A signal lamp on a robot's elbow shows that the motors are live. It needs a holder on an upright wall, flat but as cast.

- Wall: two M5 threads, side by side, 24 mm apart.
- Lamp: 40 g, base 36 mm across, M22 thread, standing upright. A nut 27 mm across the flats holds it from below.
- The lamp's seat lies 20 to 35 mm above the threads, and its axis at least 35 mm from the wall, so that a spanner can turn the nut.
- It must survive a knock from a sleeve or a hand.
- 48 a year.

A 40 g lamp needs hardly any strength, but people will bump it. A steel angle bends and can be bent back, so I use 2 mm DC01, cut by laser and folded once.

The strip is 44 mm wide, which covers the lamp's 36 mm base. The upright leg is 40 mm high, with two 5.5 mm holes 28 mm below the lamp's seat. The level leg reaches 64 mm from the wall and has a 22.5 mm hole at 42 mm. That leaves about 24 mm between the nut's corners and the upright leg for a spanner, and nearly 11 mm of sheet beyond the hole. The bend has a 2 mm inner radius, equal to the sheet, so it won't crack.

People will bump the level leg, and in 2 mm sheet square corners can cut a hand or catch a sleeve. So its two free corners are rounded to a radius of 10 mm, which stays clear of the lamp's base, and all edges are deburred before the sheet is folded.

The part in CadQuery (millimetres):

```python
"""Lamp bracket. The wall lies at x = 198, with x pointing out of it and z up; its two threads are at z = 272, 12 mm to each side of y = 130."""

import cadquery as cq

CLEARANCE = {3: 3.4, 4: 4.5, 5: 5.5, 6: 6.6, 8: 9, 10: 11, 12: 13.5, 16: 17.5}
CASE_COVER_X = 198
LAMP_AT, LAMP_SCREWS = (240, 130, 300), [(118, 272), (142, 272)]

BRACKET_T, BRACKET_W, BRACKET_LOW, BRACKET_END, LAMP_HOLE = 2, 44, 260, LAMP_AT[0] + 22, 22.5
BRACKET_CORNER = 10  # of the level leg's free corners, which people bump; all edges are deburred

(x, y, z), t = LAMP_AT, BRACKET_T

bracket = (
    cq.Workplane("XZ", origin=(0, y + BRACKET_W / 2, 0))
    .moveTo(CASE_COVER_X, BRACKET_LOW)
    .lineTo(CASE_COVER_X, z - 2 * t)
    .tangentArcPoint((2 * t, 2 * t))
    .lineTo(BRACKET_END, z)
    .lineTo(BRACKET_END, z - t)
    .lineTo(CASE_COVER_X + 2 * t, z - t)
    .tangentArcPoint((-t, -t))
    .lineTo(CASE_COVER_X + t, BRACKET_LOW)
    .close()
    .extrude(BRACKET_W)
    .edges("|Z and >X")
    .fillet(BRACKET_CORNER)
)

screws = (
    cq.Workplane("YZ", origin=(CASE_COVER_X - 1, 0, 0))
    .pushPoints(LAMP_SCREWS)
    .circle(CLEARANCE[5] / 2)
    .extrude(t + 2)
)
lamp = cq.Workplane("XY", origin=(x, y, z - t - 1)).circle(LAMP_HOLE / 2).extrude(t + 2)

result = bracket.cut(screws).cut(lamp)
```
